A floor robot's battery pack lies in a pocket that a flat cover closes from below. Moulded pocket, cover and shrink-sleeved pack all vary in size, and the pack must not rattle. This part sits between pack and cover.

- Pack: 195 g, 39 x 71 mm in plan. Its two long lower edges are rounded with 9 mm, which leaves a flat 21 mm wide.
- Gap from the pack's flat to the cover: 1 mm nominal. The pack's top touches the pocket's roof.
- Pocket mouth: 40.6 x 72.6 mm, centred on the pack.
- The pack warms up to 45 °C while it charges.
- The cover is fitted by hand from below, with the part already on it.
- Needed: 100,000 a year.

A rigid spacer would either rattle or strain the cover, since the gap changes from robot to robot. A piece of foam, 1.5 mm thick, is squeezed to 1 mm and presses the pack against the pocket's roof. It still touches if the gap grows by 0.4 mm.

In plan it is 30 x 60 mm. That spans the 21 mm flat and the beginning of the rounded edges, and stays at least 5 mm inside the pocket's mouth all round, so it can be stuck on by hand without a fixture. It touches the pack over about 27 x 60 mm. The weight of 1.9 N then makes only 1.2 kPa, which a soft grade carries without going flat.

It is a plain rectangle with 3 mm corners, die-cut from sheet. The rounded corners are less likely to peel.

The part in build123d (millimetres):

```python
"""Battery pad."""

from build123d import *

DRAFT = 1
BATTERY_PAD = (30, 60, 1.5)


def outline(*corners):
    """A polygon; a third number rounds that corner."""
    turn = sum(a[0] * b[1] - a[1] * b[0] for a, b in zip(corners, corners[1:] + corners[:1]))
    face = Face(Wire.make_polygon([c[:2] for c in corners[:: 1 if turn > 0 else -1]]))
    for x, y, r in (c for c in corners if len(c) > 2 and c[2]):
        face = face.fillet_2d(r, [face.vertices().sort_by_distance((x, y, 0))[0]])
    return face


def rect(x0, x1, y0, y1, r=0):
    return outline((x0, y0, r), (x1, y0, r), (x1, y1, r), (x0, y1, r))


def square(w, h, x=0, y=0, r=0):
    return rect(x - w / 2, x + w / 2, y - h / 2, y + h / 2, r)


def prism(sketch, z0, z1, draft=DRAFT, on=Plane.XY):
    """The sketch drawn from z0 to z1, full size at z0 and narrowing by the draft."""
    solids = []
    for face in sketch.faces():
        solid = Solid.extrude(face.moved(Pos(0, 0, z0)), (0, 0, z1 - z0))
        if draft:
            flanks = [f for f in solid.faces() if abs(f.normal_at().Z) < 0.5]
            solid = solid.draft(flanks, Plane((0, 0, z0), z_dir=(0, 0, z1 - z0)), draft)
        solids.append(solid.moved(on.location))
    return Part(solids)


def pad(sketch, z0, z1, draft=DRAFT):
    add(prism(sketch, z0, z1, draft).solids())


def battery_pad_plan():
    return square(*BATTERY_PAD[:2], r=3)


with BuildPart() as foam:
    pad(battery_pad_plan(), 0, BATTERY_PAD[2], 0)

result = foam.part
```
